- Wipes the sliding tube of a telescopic mast where it enters the larger tube, so that grit and rain stay out of the guides.
- The sliding tube is 112 mm across, hard and smooth. It carries a lengthwise key, 10 mm wide and 3 mm high, which also passes through.
- The wiper lies in a collar: a pocket 124.2 mm across and 4 mm high, under a lip with a 120 mm opening.
- Stroke 262 mm at 45 mm/s, up and down through a match, in rain and dust.
- It must not scratch the tube or add noticeable drag.
- One per mast, 40 masts a year.

Felt suits a wiper that rubs a finished tube: it holds grit in its fibres and presses softly. A lipped rubber seal would need a special moulding to get round the key.

The ring is 124 mm outside and 4 mm thick, so it fills the pocket, and the collar's lip holds it down by 2 mm all round. The bore is 110 mm. The tube therefore squeezes the 7 mm wide felt by 1 mm, a seventh, which keeps contact as the tube moves within its guide play.

A notch lets the key through. With even 0.1 mm of clearance each side and 0.5 mm over the top, the felt would not touch the key, and grit and rain could follow it through these gaps into the guides. So the notch is smaller than the key: it is 9 mm wide and ends 58.5 mm from the ring's axis, and the felt presses on the key's sides and top by 0.5 mm. This leaves 3.5 mm of felt outside the notch, so the ring stays in one piece. I laser-cut it from sheet, notch and all.

CAD program (build123d, mm):

```python
"""Outer wiper."""

from build123d import *

MIDDLE_D = 112
WIPER_T = 4
KEY_W = 10
KEY_H = 3
KEY_SQUEEZE = 0.5  # of the felt, on the key's sides and top


def block(x, y, z, r=0, about=Axis.Z, mode=Mode.ADD):
    """A block between the given limits, with its edges along one axis rounded."""
    with BuildPart(mode=Mode.PRIVATE) as box:
        with Locations((sum(x) / 2, sum(y) / 2, sum(z) / 2)):
            Box(abs(x[1] - x[0]), abs(y[1] - y[0]), abs(z[1] - z[0]))
        if r:
            fillet(box.edges().filter_by(about), r)
    add(box.part, mode=mode)


def span(size, middle=0):
    return middle - size / 2, middle + size / 2


def outline(corners):
    """A sketch through corners (x, y) or (x, y, radius)."""
    with BuildSketch(mode=Mode.PRIVATE) as sketch:
        with BuildLine():
            Polyline(*[c[:2] for c in corners], close=True)
        make_face()
        for x, y, r in (c for c in corners if len(c) == 3):
            fillet(sketch.vertices().sort_by_distance((x, y, 0))[0], r)
    return sketch.sketch


def turned(profile, edge=0, mode=Mode.ADD):
    """Revolves corners (diameter, z) about z; square outside corners get a chamfer of size edge."""
    points = [Vector(d / 2, z) for d, z in profile]
    sense = sum(a.cross(b).Z for a, b in zip(points, points[1:] + points[:1]))
    corners = []
    for a, b, c in zip(points[-1:] + points, points, points[1:] + points[:1]):
        into, out = b - a, c - b
        if edge and b.X and into.cross(out).Z * sense > 0 and abs(into.dot(out)) < 1e-6 and min(into.length, out.length) > 2.2 * edge:
            corners += [b - into.normalized() * edge, b + out.normalized() * edge]
        else:
            corners.append(b)
    revolve(Plane.XZ * outline([(p.X, p.Y) for p in corners]), Axis.Z, mode=mode)


def ring(inner, outer, start, end, edge=0, mode=Mode.ADD):
    turned([(inner, start), (outer, start), (outer, end), (inner, end)], edge, mode)


tube = MIDDLE_D

with BuildPart() as wiper:
    ring(tube - 2, tube + 12, 0, WIPER_T)  # the tube squeezes it by a seventh
    block((0, tube / 2 + KEY_H - KEY_SQUEEZE), span(KEY_W - 2 * KEY_SQUEEZE), (0, WIPER_T), mode=Mode.SUBTRACT)  # smaller than the key, so that the felt wipes it too

result = wiper.part
```
